The front skin of a benchtop water purifier's cabinet carries a touchscreen and matches the tank beside it. Datum: x from the cabinet's middle, y backward from its foremost face, z up from its lower edge.

- The tank's front has a raised band 115 mm wide with 3° flanks; repeat it with its face at y 0.
- The chassis' front wall lies at y 26.6, with 4 mm holes at x ±72, z 140 and 340, reached from behind.
- The touch module is 94 x 60 x 6.5 mm with 86 x 51 mm to be seen. Its front leans back 19°, centred at y 17.7, z 442.4, on a foam gasket pressed to 1.4 mm.
- A frame behind the module has four holes on 102 x 42 mm, their axes along y.
- Side covers begin at x ±115.4, the top cover at y 55.4.
- Fingers press lightly; the face is wiped with 70% ethanol.
- 3,000 a year.

The fascia is a shell that must hide its fixings, so everything is held from behind. White ABS, injection moulded with a 2.5 mm wall, gives the visible face and the bosses in one piece.

It leaves the mould forward along y, and that sets the details. Four 7 mm bosses with 2.7 mm holes reach back to the chassis wall. Four 6 mm bosses with 2.3 mm holes take the screen's frame. All of them stand along y, although the screen leans.

The window needs care, because its normal is 19° off the pull. It widens by 1.14 mm a side through the 2.5 mm wall, which is 24.6°, so even the lower edge keeps more than 5° of draft and needs no slide.

The shell ends at x ±114.6 and y 55, leaving seams of 0.8 mm at the sides and 0.4 mm at the top cover.

The model, in build123d:

```python
"""Fascia."""

from functools import cache
from math import radians, tan
from build123d import *

MID, KNEE, KNEE_R = 239, 370, 120  # the side view is symmetric about MID; the facets begin at KNEE
FRONT_LEAN, BACK_LEAN = 20, 17
HALF = 138
PANEL_HALF, PANEL_FRONT, PANEL_TOP, BOW, CROWN = 115, 17, 463.5, 7, 4
BAND_HALF, BAND_DRAFT, BAND_BLEND = 57.5, 3, 2
BAND_LOW, BAND_HIGH, BAND_TOP, BAND_LEAN = 81, 403, 482, 19
BAND_FOOT, WEDGE_END, SEAM_Y, SEAM = (33, 60), 175, 55, 0.4
DRAFT = 0.5
SLOPE = tan(radians(DRAFT))
WALL = 2.5
BACK, BACK_KNEE = 268, 390
WINDOW, WINDOW_UP = (86, 51), 43
GLASS_T = 6.5
GASKET_SET = 1.4
SCREEN_HOLES = (102, 42)
FRAME_T, FRAME_PAD = 1.6, 4
FASCIA_SCREWS = [(x, z) for x in (-72, 72) for z in (140, 340)]
CHASSIS_FRONT = 27
RIM = 2.2
ALONG_Y = Rot(-90, 0, 0)
SCREEN = Pos(0, 0, BAND_HIGH) * Rot(90 - BAND_LEAN, 0, 0) * Pos(0, WINDOW_UP, 0)
SCREEN_BACK = WALL + GASKET_SET + GLASS_T


def rise(run, angle):
    return run * tan(radians(angle))


def corners(width, height):
    return [(u * width / 2, v * height / 2) for u in (-1, 1) for v in (-1, 1)]


def point(place, x=0, y=0, z=0):
    return (place * Pos(x, y, z)).position


def outline(*points):
    """A polygon; a third number rounds that corner."""
    with BuildSketch() as sketch:
        Polygon(*[p[:2] for p in points], align=None)
        for u, v, radius in (p for p in points if len(p) == 3 and p[2] > 0):
            fillet(sketch.vertices().sort_by_distance((u, v, 0))[0], radius)
    return sketch.sketch


def turned(*points):
    """A solid about Z from (radius, z) corners."""
    with BuildPart() as solid:
        with BuildSketch(Plane.XZ):
            add(outline(*points))
        revolve(axis=Axis.Z)
    return solid.part


def boss(radius, hole, length):
    """A drafted boss that hangs from its end face at z = 0."""
    return turned((hole / 2, 0), (radius, 0), (radius + rise(length, 1), -length), (hole / 2, -length))


def side_view(front, back, top, back_knee, inset=0, edge=0):
    """The long octagon that both units show from the side."""
    front, back, top = front + inset, back - inset, top - inset
    knee, back_knee = KNEE - rise(inset, FRONT_LEAN / 2), back_knee - rise(inset, BACK_LEAN / 2)
    upper = [(front, knee, KNEE_R - inset), (front + rise(top - knee, FRONT_LEAN), top, edge - inset),
             (back - rise(top - back_knee, BACK_LEAN), top, edge - inset), (back, back_knee, KNEE_R - inset)]
    return outline(*upper, *[(y, 2 * MID - z, r) for y, z, r in reversed(upper)])


def panel(back, back_knee, half, edge, inset=0, step=0):
    """The middle of a unit, bowed at the front and crowned on top. On the tank it steps down to the flanks."""
    brow = max(5, edge + 0.5)
    with BuildPart() as solid:
        for x, swell in ((-half, 0), (0, 1), (half, 0)):
            with BuildSketch(Plane.YZ.offset(x)):
                add(side_view(PANEL_FRONT - BOW * swell, back, PANEL_TOP + CROWN * swell, back_knee, inset, brow))
        loft()
        for side in (-1, 1) if step else ():
            for drop in (0, step):
                with BuildSketch(Plane.YZ.offset(side * (half + drop))):
                    add(side_view(PANEL_FRONT + 1.5 * drop, back - drop, PANEL_TOP - drop, back_knee, inset, brow))
            loft(ruled=True)
        if edge > inset:
            fillet(solid.edges().filter_by(lambda rim: abs(abs(rim.center().X) - half) < 0.01), edge - inset)
    return solid.part


def band(edge, inset=0, floor=-1, lean=0):
    """The raised band of the front, which runs out on top as a wedge."""
    with BuildPart() as solid:
        with BuildSketch(Plane.YZ):
            add(outline((0, BAND_LOW), (0, BAND_HIGH), (rise(BAND_TOP - BAND_HIGH, BAND_LEAN), BAND_TOP),
                        (SEAM_Y + 3, BAND_TOP + 1), (WEDGE_END, PANEL_TOP + 1), (WEDGE_END, BAND_LOW),
                        (BAND_FOOT[1] + BAND_LOW, BAND_LOW), (BAND_FOOT[1], 0), (BAND_FOOT[0], 0.5)))  # a ramp behind the foot
            if inset:
                offset(amount=-inset, kind=Kind.INTERSECTION)
        extrude(amount=HALF, both=True)
        with BuildSketch(Plane.XY.offset(floor)):
            flank = [(BAND_HALF - inset + rise(y, BAND_DRAFT), y) for y in (-1, WEDGE_END + 1)]
            add(outline(*flank, *[(-x, y) for x, y in reversed(flank)]))
        extrude(amount=BAND_TOP + 5 - floor, taper=lean, mode=Mode.INTERSECT)
        if edge > inset:
            flanks = solid.faces().sort_by(Axis.X)
            brow = solid.edges().filter_by(Axis.X).filter_by_position(Axis.Y, -1, BAND_FOOT[0] + 4)
            fillet(flanks[0].edges() + flanks[-1].edges() + brow, edge - inset)
    return solid.part


def cabinet_form(inset=0, **wedge):
    """The skin that fascia and top cover share; the room inside it is open at both sides."""
    with BuildPart() as form:
        add(panel(BACK, BACK_KNEE, PANEL_HALF + SEAM if inset else PANEL_HALF - SEAM, 1.2, inset))
        add(band(5, inset, **wedge))
        fillet(form.edges(Select.NEW), BAND_BLEND + inset)
    return form.part


def front_wall(x):
    """The y of the outer and inner face of the chassis' front wall."""
    gain = (PANEL_HALF - abs(x)) * SLOPE
    return CHASSIS_FRONT - gain, CHASSIS_FRONT + RIM + gain


@cache
def window():
    """The screen's opening, flared so that it leaves the mould."""
    with BuildPart() as opening:
        for depth, flare in ((-WALL, 0), (1, 3.2)):
            with BuildSketch(Plane(SCREEN).offset(depth)):
                RectangleRounded(WINDOW[0] + flare, WINDOW[1] + flare, 2 + flare / 2)
        loft()
    return opening.part


FRAME = Rot(90 - BAND_LEAN, 0, 0)
FRAME_AT = Pos(point(SCREEN, z=-SCREEN_BACK - FRAME_T / 2))
FRAME_PADS = [Pos(point(FRAME, *at)) * ALONG_Y for at in corners(*SCREEN_HOLES)]
SCREEN_BOSSES = [FRAME_AT * pad * Pos(0, 0, -FRAME_PAD / 2) for pad in FRAME_PADS]

with BuildPart() as fascia:
    add(cabinet_form())
    with BuildPart(mode=Mode.SUBTRACT):
        add(cabinet_form(WALL))
        with Locations(*[Pos(x, front_wall(x)[0], z) * ALONG_Y for x, z in FASCIA_SCREWS]):
            add(boss(3.5, 2.7, 15), mode=Mode.SUBTRACT)
        with Locations(*SCREEN_BOSSES):
            add(boss(3, 2.3, SCREEN_BACK), mode=Mode.SUBTRACT)
    split(bisect_by=Plane.XZ.offset(-SEAM_Y))
    add(window(), mode=Mode.SUBTRACT)

result = fascia.part
```
